Design the holder that hangs a drone's satellite receiver, with its compass, under the plastic lid. The lid's underside is a shallow dome of about 316 mm radius; the receiver is 60 mm across and weighs 48 g, its body rises 13 mm above a flange with three 3.4 mm holes, 120° apart at 35.5 mm from the centre, and the flange's upper face sits 19.7 mm below the crown. It must let radio through, leave the compass undisturbed, hold in rotor vibration and leave the lid's outside unbroken; 120 are made a year.

An unbroken lid means a bonded holder, and the compass and antenna rule out metal round them. PA12, printed from powder, answers both, and at 120 a year needs no tool.

A ring with a 62 mm bore surrounds the receiver with 1 mm to spare all round. Its wall is only 1.5 mm, as it carries 48 g. The ring is open at the top, so nothing but the lid lies between antenna and sky.

At the dome it spreads into a flange 82 mm across, whose upper face follows the lid's curve, so the glue line is even. Three round ears run the full height down to the receiver's flange. Each has a 2.3 mm pilot hole, 9 mm deep, for a 2.9 mm tapping screw of 316 stainless steel, as plain steel would disturb the compass; the receiver can be changed from below with the lid open.

CAD program (CadQuery, mm):

```python
"""Receiver cradle, as it hangs: z points up, and the crown of the lid's underside is at z = 98.7."""

import math
import cadquery as cq

BODY_R, DOME_H = 179, 101
LID_WALL = 2.3
CROWN_R = 4
CRADLE_R, CRADLE_BORE_R, CRADLE_Z, CRADLE_SCREW_R = 40, 31, 79, 35.5
TAPPING_PILOT = 2.3


def sin(degrees):
    return math.sin(math.radians(degrees))


def cos(degrees):
    return math.cos(math.radians(degrees))


def ring(radius, count, start=0):
    return [(radius * cos(start + 360 * k / count), radius * sin(start + 360 * k / count)) for k in range(count)]


def dome_z(r, inset=0):
    """Height at radius r of the lid's outer face, or of a face inset from it."""
    return (DOME_H - inset) * math.sqrt(1 - (r / (BODY_R - inset)) ** 2)


def dome(inset=0):
    """The solid under the lid's outer face, or under a face inset from it."""
    end = math.degrees(math.acos(CROWN_R / (BODY_R - inset)))
    return (
        cq.Workplane("XZ")
        .ellipseArc(BODY_R - inset, DOME_H - inset, 0, end, startAtCurrent=False)
        .hLineTo(0)
        .lineTo(0, 0)
        .close()
        .revolve(360, (0, 0, 0), (0, 1, 0))
    )


cradle = (
    cq.Workplane("XY", origin=(0, 0, CRADLE_Z))
    .circle(CRADLE_BORE_R + 1.5)
    .extrude(DOME_H - CRADLE_Z)
    .pushPoints(ring(CRADLE_SCREW_R, 3, 60))
    .circle(CRADLE_R - CRADLE_SCREW_R)
    .extrude(DOME_H - CRADLE_Z)
)
flange = (  # bond flange
    cq.Workplane("XY", origin=(0, 0, dome_z(CRADLE_R, LID_WALL) - 1.5))
    .circle(CRADLE_R + 1)
    .extrude(6)
)
bore = cq.Workplane("XY").circle(CRADLE_BORE_R).extrude(2 * DOME_H)
pilots = (
    cq.Workplane("XY", origin=(0, 0, CRADLE_Z))
    .pushPoints(ring(CRADLE_SCREW_R, 3, 60))
    .circle(TAPPING_PILOT / 2)
    .extrude(9)
)

result = cradle.union(flange).cut(bore).intersect(dome(LID_WALL)).cut(pilots)
```
